Right half of a toy robot's gearbox housing. Datum: output axis at the seam; x rearward, y up, z right. Millimetres.

- Left half: pegs 2 × 3 long at (±10.5, −9.2), (2.6, 19.2); two cheeks 1.6 thick, at x 0 and −6, y 15.5 to 17.2, reach 1.6 over the seam.
- Output hub: journal 6.4 from z 12.5; flange 8.4, z 15.7 to 16.9. Torque 8.6 mN m.
- Output shaft: hexagon 2 across flats, passes out through this half to z 18.5; the hub carries it.
- Output gear: 20.8 across, ends at z 10.
- Plain shaft: 2 across, at (−8.84, 8.84), to z 13; its gear ends at z 10.4.
- Motor: 8 × 14 can in the seam, 58° above +x, front 12.8 from datum. It mustn't creep. Two 0.8 leads leave behind it and may be tugged.
- Side plate at z 17.1: pegs 2.4 × 2.5 at the same three places; bosses 5.8 × 3 at (±14.2, 22.2), (±11.2, 26.6), (±15.6, −5).
- Neck foot: 4.3 peg down from (−3, 22.3); its barbs, 5.3 across and 2.2 wide, catch under the left half's cheeks; key 7.6 × 1.4 × 1.3 turns ±12°.
- Covers at x ±19.5; gears visible through them. Their bosses, 5.8 across, reach 2 in: at z 14, y 3.3 and 8.6; at the seam, y 9 in front, y 4 and 12 at the rear.
- Weight belongs low.
- 200,000 a year.

Shafts, motor and neck all meet in this half, so one ABS moulding places them together and needs no inserts. Walls are 1.4 mm and the floor 2.2; the bottom is 3.3, to put weight low, but thins to 1.2 in the trough under the gears. The hub turns in a 6.55 mm bore, with 0.15 of play. A boss reaches in to the output gear and stops 0.5 short of it. The plain shaft has a seat of its own.

Three ribs hold the motor: one at its nose, a saddle, and a stop behind, so it can't creep out of mesh. Beyond them two jaws 0.6 apart bite the leads.

The posts take the other half's pegs from inside and the side plate's from outside. One outer hole is round and locates the plate; the other two are slots pointing at it, so moulding shrinkage can't jam them. The plate's bosses stay 0.2 clear round their sides and at their ends: they are 3 high and their seats 3.2 deep. In a seat only 3 deep, a boss moulded slightly tall would hold the plate off the case. Both ends are open to show the gears, and those edges lean 4 degrees where the mould shuts. Inner corners are rounded 0.7.

The model, in build123d:

```python
"""Right case. On the side of the output gear (WHITE below) and the plain shaft's gear (GREEN); it has the holes for the other half's pegs."""

import math
from build123d import *

DEEP_DRAFT = 0.6  # on deep walls, ribs and running faces
DEEP_SLOPE = math.tan(math.radians(DEEP_DRAFT))
SHUT_OFF = 4  # on the edges along which a mould's steel shuts on steel
WALL = 1.4
THIN = 1.2
LEAD_IN = 0.3
SLIP = 0.1  # clearance where one piece only lies in another
PLAY = 0.2  # running clearance
SLOT_TRAVEL = 0.3  # where three pins or pegs go in at once, slots take up the two mouldings' unlike shrinkage
BOSS_D = 5.8
BODY_HALF_W = 19.5
BODY_HALF_L = 19.5
BODY_BOTTOM = -12
PLATE_T = 2.4
PLATE_BOSS_H = 3
HOLE_LINK_LOW = (14.2, 22.2)
HOLE_LINK_HIGH = (11.2, 26.6)
HOLE_FOOT = (15.6, -5)
PLATE_PEG = (2.4, 2.5)  # into the case's posts
PLATE_X = BODY_HALF_W - PLATE_T
MODULE = 0.5
SEAT_PLAY = 0.05  # of a steel shaft in its seat
PINION_TEETH = 10
WHEEL_TEETH = 40
GEAR_CENTRES = MODULE * (PINION_TEETH + WHEEL_TEETH) / 2
LAYSHAFT_ANGLE = 135
SHAFT_D = 2  # the plain shaft, and the output shaft across its flats
LAYSHAFT_L = 15
LAYSHAFT_X = -2
GREEN_X = 4.2
GREEN_PINION_L = 4.6
GEAR_T = 1.6
WHITE_X = 7
WHITE_T = 3
WHITE_GAP = 0.5  # from the output gear to the case; more than the hubs float
MOTOR_D = 8
MOTOR_L = 14
MOTOR_NOSE = (3.5, 1)
MOTOR_KEY = (4.6, 2.4, 1.2)  # the brush block on the end cap
MOTOR_FROM = 12.8
MOTOR_ANGLE = 58  # above the rearward direction
HUB_D = 6.4
HUB_X = 12.5
HUB_PLAY = 0.15  # in the case, which so fixes the gears' centres
HUB_FLOAT = 0.2  # of its flange, to the case and to the side plate; the flanges take all side loads
HUB_END = HUB_X - 0.5  # the floor of its housing
HUB_FLANGE = (8.4, 1.2)
CASE_HALF_W = PLATE_X
CASE_HALF_L = BODY_HALF_L - SLIP
CASE_FLOOR_T = 2.2
CASE_BOTTOM_T = 3.3
CASE_TROUGH_R = 10.8
CASE_FLOOR = CASE_HALF_W - CASE_FLOOR_T
DECK = 22.3
DECK_REAR = 27.5
DECK_RAMP = (3.5, 9.5)
DECK_BAND = (-8, 2.7)  # front edge and thickness of the band round the neck's socket
CASE_WINDOW = (-4, 17)  # at the seam; the covers show the gears between these levels
CASE_WAIST = (17, HOLE_FOOT[1], 13)
CASE_POSTS = [(-10.5, -9.2), (10.5, -9.2), (2.6, 19.2)]
POST_D = 4.4
CASE_PEG = (2, 3)
HUB_BOSS_D = 9.4
THRUST_BOSS_D = 5
SHAFT_HOLE_D = 3.1
LAYSHAFT_BOSS_D = 4
MOTOR_SADDLE_AT = 20
LEAD_GRIP_AT = 31.6  # along the motor's axis
LEAD_SLOT = (3.6, 1.1, 4.4)  # width, gap, length
LEAD_JAW_GAP = 0.6
NECK_Y = -3
FOOT_D = 11
FOOT_SOCKET_D = 4.4
FOOT_BARB = (0.45, 2.2)  # height, width
FOOT_CATCH = 6.8  # under the deck's top
FOOT_KEY = (1.4, 7.6, 1.3)  # width, length, depth
FOOT_CHEEK = (1.6, 1.7, 1.6)  # the left half's cheeks, which catch the foot's barbs: thickness; height and length of what reaches over the seam
HEAD_TURN_RANGE = 12  # either way; the foot's key stops the head's turn there
LOW = (Align.CENTER, Align.CENTER, Align.MIN)
HIGH = (Align.CENTER, Align.CENTER, Align.MAX)


def polar(radius, angle, origin=(0, 0)):
    return (origin[0] + radius * math.cos(math.radians(angle)), origin[1] + radius * math.sin(math.radians(angle)))


def both_ends(*places):
    """Each place at the rear and at the front."""
    return [(end * y, z) for y, z in places for end in (1, -1)]


LAYSHAFT = polar(GEAR_CENTRES, LAYSHAFT_ANGLE)


def inside_corners(part):
    """The edges at which two faces meet in a sharp hollow."""
    normals = {}
    for face in part.faces():
        for edge in face.edges():
            normals.setdefault(edge, []).append(face.normal_at(edge @ 0.5))
    folds = {edge: pair[0] - pair[-1] for edge, pair in normals.items()}
    return [edge for edge, fold in folds.items() if fold.length > 0.2 and part.is_inside(edge @ 0.5 + fold * 0.05)]


def round_hole(profile):
    """The room of a hole with that profile."""
    with BuildPart() as hole:
        with BuildSketch(Plane.XZ):
            Polygon(*profile, align=None)
        revolve(axis=Axis.Z)
    return hole.part


def slot_hole(profile):
    """The room of a hole with that profile, drawn out along x: its flanks grip, and its ends stay clear."""
    end = Plane.YZ.offset(-SLOT_TRAVEL / 2)
    with BuildPart() as slot:
        with BuildSketch(end):
            Polygon(*profile, align=None)
        revolve(axis=Axis(end.origin, (0, 0, 1)), revolution_arc=180)
        extrude(slot.faces().filter_by(Axis.X), amount=SLOT_TRAVEL / 2)
        mirror(about=Plane.YZ)
    return slot.part


def plate_bosses(diameter):
    with BuildSketch() as bosses:
        with Locations(*both_ends(HOLE_LINK_LOW, HOLE_LINK_HIGH, HOLE_FOOT)):
            Circle(diameter / 2)
    return bosses.sketch


MOTOR_AXIS = Plane((0, 0, 0), x_dir=(0, 0, 1), z_dir=(*polar(1, MOTOR_ANGLE), 0))  # in the case's seam
FOOT_SEAT = Plane((NECK_Y, DECK, 0), x_dir=(0, 0, 1), z_dir=(0, 1, 0))


def case_room():
    """The room inside the gearbox case, open to the covers at both ends."""
    inner, beyond, (sill, lintel) = CASE_HALF_L - WALL, CASE_HALF_L + 2, CASE_WINDOW
    band, ceiling = DECK - DECK_BAND[1], DECK_REAR - WALL
    with BuildPart() as room:
        with BuildSketch():
            Polygon((-inner, BODY_BOTTOM + CASE_BOTTOM_T), (inner, BODY_BOTTOM + CASE_BOTTOM_T), (inner, sill), (beyond, sill), (beyond, lintel), (inner, lintel), (inner, ceiling),
                    (DECK_RAMP[1] + 0.5, ceiling), (DECK_RAMP[0] - 1, band), (DECK_BAND[0], band), (DECK_BAND[0] - 1, DECK - WALL), (-inner, DECK - WALL),
                    (-inner, lintel), (-beyond, lintel), (-beyond, sill), (-inner, sill), align=None)
            Circle(CASE_TROUGH_R)  # a trough for the gears
        extrude(amount=CASE_FLOOR)
        draft(room.faces().filter_by(Axis.Z, reverse=True).filter_by(lambda f: abs(f.center().X) < inner + SLIP), Plane.XY, DEEP_DRAFT)
        draft(room.faces().filter_by(lambda f: abs(f.center().X) > inner + SLIP), Plane.XY, SHUT_OFF)  # the windows' edges
    return room.part


def case_seats():
    """Where the side plate's bosses enter the case; their sides and ends stay clear, so that only the pegs locate the plate in x and y, and it lies flat on the case."""
    with BuildSketch() as seats:
        add(plate_bosses(BOSS_D + 2 * PLAY))
        with Locations(*both_ends((HOLE_FOOT[0] + BOSS_D / 2, HOLE_FOOT[1]))):
            Rectangle(BOSS_D, BOSS_D + 2 * PLAY)
    return seats.sketch


def foot_keyway():
    """What the foot's key sweeps, seen from above; its flanks are the stops of the head's turn."""
    with BuildSketch() as keyway:
        for angle in (-HEAD_TURN_RANGE, 0, HEAD_TURN_RANGE):
            Rectangle(FOOT_KEY[0], FOOT_KEY[1] + 2, rotation=angle)
        Rectangle(FOOT_D, FOOT_KEY[1] + 2 * LEAD_IN, mode=Mode.INTERSECT)
    return keyway.sketch


def foot_passage():
    """Lets the foot's barbs pass freely down to the cheeks' lands."""
    with BuildPart() as passage:
        with Locations(FOOT_SEAT):
            Box(FOOT_BARB[1] + PLAY, FOOT_SOCKET_D + 2 * FOOT_BARB[0] + PLAY, FOOT_CATCH - FOOT_CHEEK[1], align=HIGH)
    return passage.part


def post_cores():
    """They core the posts out from the case's outside, and their mouths take the side plate's pegs: the first is round and locates the plate, the others are slots that point at it."""
    radius, floor, seat = PLATE_PEG[0] / 2, CASE_PEG[1] + THIN, CASE_HALF_W - PLATE_PEG[1]
    profile = [(0, floor), (radius - (seat - floor) * DEEP_SLOPE, floor), (radius, seat), (radius, CASE_HALF_W - LEAD_IN), (radius + LEAD_IN, CASE_HALF_W), (0, CASE_HALF_W)]
    first, *others = (Vector(post) for post in CASE_POSTS)
    with BuildPart() as cores:
        with Locations(first):
            add(round_hole(profile))
        with Locations(*(Plane(post, x_dir=first - post, z_dir=(0, 0, 1)) for post in others)):
            add(slot_hole(profile))
    return cores.part


def case_half(thrust_at, layshaft_boss_at, layshaft_end, cheeks=()):
    """The seam is z = 0. It bears both shafts, and three ribs hold the motor, so that it can't creep out of mesh."""
    floor = Plane.XY.offset(CASE_FLOOR)
    waist, waist_from, waist_to = CASE_WAIST
    with BuildPart() as half:
        with BuildSketch() as outline:
            Polygon((-CASE_HALF_L, BODY_BOTTOM), (CASE_HALF_L, BODY_BOTTOM), (CASE_HALF_L, DECK_REAR), (DECK_RAMP[1], DECK_REAR), (DECK_RAMP[0], DECK), (-CASE_HALF_L, DECK), align=None)
            fillet(outline.vertices().filter_by(lambda v: abs(v.X) < CASE_HALF_L - 1), 3)
            fillet(outline.vertices().filter_by(lambda v: abs(v.X) > CASE_HALF_L - 1), 1.5)
        extrude(amount=CASE_HALF_W, taper=DEEP_DRAFT)
        add(case_room(), mode=Mode.SUBTRACT)
        with BuildSketch(floor):  # nose rib, saddle and rear stop
            with Locations(Rot(0, 0, MOTOR_ANGLE)):
                for at, length, shift in ((MOTOR_FROM - WALL / 2, MOTOR_D + 1, 0), (MOTOR_SADDLE_AT, MOTOR_D + 6.6, 1.1), (MOTOR_FROM + MOTOR_L + WALL / 2, MOTOR_D + 2.8, 0.6)):
                    with Locations((at, shift)):
                        Rectangle(WALL + 0.2, length)
        extrude(amount=-CASE_FLOOR, taper=DEEP_DRAFT)
        with BuildSketch(floor):
            with Locations(*CASE_POSTS):
                Circle(POST_D / 2 + 0.15)
        extrude(amount=-CASE_FLOOR, taper=DEEP_DRAFT)
        with BuildSketch(floor):
            with Locations(LAYSHAFT):
                Circle(LAYSHAFT_BOSS_D / 2 + (CASE_FLOOR - layshaft_boss_at) * DEEP_SLOPE)
        extrude(amount=layshaft_boss_at - CASE_FLOOR, taper=DEEP_DRAFT)
        with BuildSketch(Plane.XZ) as housing:  # the hub's housing, ending in the thrust boss
            Polygon((0, thrust_at), (THRUST_BOSS_D / 2, thrust_at), (THRUST_BOSS_D / 2 + 0.1, HUB_END - THIN), (HUB_BOSS_D / 2, HUB_END - THIN),
                    (HUB_BOSS_D / 2 + 0.5, CASE_FLOOR), (0, CASE_FLOOR), align=None)
            fillet(housing.vertices().sort_by_distance((THRUST_BOSS_D / 2, HUB_END - THIN, 0))[0], THIN / 4)
        revolve(axis=Axis.Z)
        if cheeks:
            with BuildSketch(), Locations(*cheeks):
                Rectangle(FOOT_CHEEK[0], FOOT_CATCH - DECK_BAND[1] + 0.5, align=(Align.CENTER, Align.MIN))
            extrude(amount=CASE_FLOOR, taper=-DEEP_DRAFT)
        fillet(inside_corners(half.part), WALL / 2)
        with BuildSketch(Plane.XZ):  # the shaft's hole narrows from the inside; the hub's bearing and its flange's seat open outward
            flange_r, hub_r, shaft_r, flange_end = HUB_FLANGE[0] / 2 + PLAY, (HUB_D + HUB_PLAY) / 2, SHAFT_HOLE_D / 2, PLATE_X - HUB_FLANGE[1] - 2 * HUB_FLOAT
            Polygon((0, thrust_at), (shaft_r + 0.2, thrust_at), (shaft_r, thrust_at + LEAD_IN), (shaft_r - 0.1, HUB_END), (hub_r - 0.1, HUB_END), (hub_r, HUB_X),
                    (hub_r, flange_end - 0.2), (hub_r + 0.2, flange_end), (flange_r, flange_end), (flange_r + 0.1, CASE_HALF_W), (0, CASE_HALF_W), align=None)
        revolve(axis=Axis.Z, mode=Mode.SUBTRACT)
        add(post_cores(), mode=Mode.SUBTRACT)
        with Locations(Plane((*LAYSHAFT, layshaft_boss_at), z_dir=(0, 0, -1))):
            CounterSinkHole((SHAFT_D + SEAT_PLAY) / 2, SHAFT_D / 2 + LEAD_IN, layshaft_end - layshaft_boss_at, 60)
        with BuildSketch(floor):  # room for the covers' bosses
            with Locations(*both_ends((waist + 2, (waist_from + waist_to) / 2))):
                Rectangle(4, waist_to - waist_from)
        extrude(amount=CASE_FLOOR_T, mode=Mode.SUBTRACT)
        extrude(Pos(0, 0, CASE_HALF_W) * case_seats(), amount=PLATE_BOSS_H + PLAY, dir=(0, 0, -1), mode=Mode.SUBTRACT)
        with Locations(MOTOR_AXIS.offset(MOTOR_FROM)):
            Cylinder((MOTOR_D + SLIP) / 2, MOTOR_L + PLAY, align=LOW, mode=Mode.SUBTRACT)
            Cylinder((MOTOR_NOSE[0] + SLIP) / 2, 2 * WALL, align=HIGH, mode=Mode.SUBTRACT)
        with Locations(MOTOR_AXIS.offset(MOTOR_FROM + MOTOR_L)):
            Box(MOTOR_KEY[0] + PLAY, MOTOR_KEY[1] + PLAY, 2 * WALL, align=LOW, mode=Mode.SUBTRACT)
        with BuildSketch():  # the leads' slot; two jaws bite their insulation and take a pull off the motor's tags
            with Locations(Rot(0, 0, MOTOR_ANGLE) * Pos(LEAD_GRIP_AT, 0)):
                Rectangle(LEAD_SLOT[2], LEAD_SLOT[1])
                with GridLocations(0, LEAD_JAW_GAP + LEAD_SLOT[1], 1, 2):
                    Circle(LEAD_SLOT[1] / 2, mode=Mode.SUBTRACT)
        extrude(amount=LEAD_SLOT[0] / 2, mode=Mode.SUBTRACT)
        with Locations(FOOT_SEAT):
            CounterSinkHole(FOOT_SOCKET_D / 2, FOOT_SOCKET_D / 2 + LEAD_IN, DECK_BAND[1] + 0.5, 90)
        extrude(FOOT_SEAT * foot_keyway(), amount=FOOT_KEY[2] + PLAY, dir=(0, -1, 0), mode=Mode.SUBTRACT)
    return half.part


with BuildPart() as case:
    add(case_half(WHITE_X + WHITE_T + WHITE_GAP, GREEN_X + GEAR_T + GREEN_PINION_L + PLAY, LAYSHAFT_X + LAYSHAFT_L + 2 * PLAY))
    with Locations(*(Plane((*post, 0), z_dir=(0, 0, -1)) for post in CASE_POSTS)):
        CounterSinkHole(CASE_PEG[0] / 2, CASE_PEG[0] / 2 + LEAD_IN, CASE_PEG[1] + PLAY, 90)
    add(foot_passage(), mode=Mode.SUBTRACT)

result = case.part
```
